This shaft carries the rotor and propeller of a small outrunner motor at 30,000 rpm; 1,000 are needed a year, and the rotor must pull out by hand once one screw at the lower end is removed. Heights from the motor's underside: bearings of 4 mm bore at 1 to 5 and 9.5 to 13.5 mm, a 1 mm O-ring above the upper one to take up end play, a bell pressed on with a 5.5 mm bore from 15.5 to 19 mm, then a propeller hub of 5 mm bore to 26 mm and an M5 nut to 32.6 mm; a 0.8 mm washer under an M2.5 x 5 screw bears on the lower bearing at 1 mm. The propeller pulls up with 15 N, a 50 g crash stop of the 24 g rotor adds 12 N sideways, and blade strikes come on top.

The calculated loads are light: even with the whole 12 N at the propeller, 11 mm above the upper bearing's middle, the 4 mm journal sees 21 MPa. The blade strikes that I can't calculate decide the material. I use 420 stainless, turned, hardened to 42 HRC and then ground.

The journal is 3.99 mm, so it slides in the bearings. Above it a 7 mm collar supports the bell from below, and the M5 nut clamps hub and bell down on it. The collar starts 0.8 mm above the upper bearing, which squeezes the 1 mm O-ring. A 0.4 mm fillet under the collar eases the step where a strike bends the shaft.

The bell's seat is 5.53 mm for a press in the 5.5 mm bore. The M2.5 hole in the lower end stops at about 9 mm, below the upper bearing, so the shaft is solid where it bends most.

The model, in FreeCAD:

```python
"""Motor shaft."""

import math
import FreeCAD as App
import Part
from FreeCAD import Vector

CHAMFER = 0.3
BEARING_W = 4
SHAFT_D = 4
JOURNAL_D = SHAFT_D - 0.01
TUBE_TOP = 13.5
BEARING_Z = (1, TUBE_TOP - BEARING_W)
BELL_CEILING = 15.5
BELL_TOP = 19
BELL_BORE = 5.5
COLLAR_D = 7
COLLAR_Z = TUBE_TOP + 0.8
SHAFT_PRESS = 0.03
SHAFT_TOP = 33
JOURNAL_R = 0.4
END_THREAD, END_DRILLED, END_CORE = 5.5, 7.5, 2.05  # M2.5


def section(points):
    """The edges of a half section through points (radius, z)."""
    return Part.makePolygon([Vector(r, 0, z) for r, z in points]).Edges


foot, seat, point = BEARING_Z[0], (BELL_BORE + SHAFT_PRESS) / 2, END_CORE / 2 / math.tan(math.radians(59))
tip = (0, foot + END_DRILLED + point)
journal_end = (JOURNAL_D / 2, COLLAR_Z - JOURNAL_R)
collar_start = (JOURNAL_D / 2 + JOURNAL_R, COLLAR_Z)

journal = section([tip, (END_CORE / 2, foot + END_DRILLED), (END_CORE / 2, foot + END_THREAD), (1.25, foot + END_THREAD), (1.25, foot),
                   (JOURNAL_D / 2 - CHAMFER, foot), (JOURNAL_D / 2, foot + CHAMFER), journal_end])
reach = JOURNAL_R * (1 - math.sqrt(0.5))
fillet = Part.Arc(Vector(journal_end[0], 0, journal_end[1]),
                  Vector(JOURNAL_D / 2 + reach, 0, COLLAR_Z - reach),
                  Vector(collar_start[0], 0, collar_start[1])).toShape()
top = section([collar_start, (COLLAR_D / 2, COLLAR_Z), (COLLAR_D / 2, BELL_CEILING),
               (seat, BELL_CEILING), (seat, BELL_TOP - 0.7), (2.5, BELL_TOP - 0.2), (2.5, SHAFT_TOP - 0.6), (1.9, SHAFT_TOP), (0, SHAFT_TOP), tip])

profile = Part.Face(Part.Wire(journal + [fillet] + top))
shaft = profile.revolve(Vector(0, 0, 0), Vector(0, 0, 1), 360)

result = shaft
Part.show(result)
```
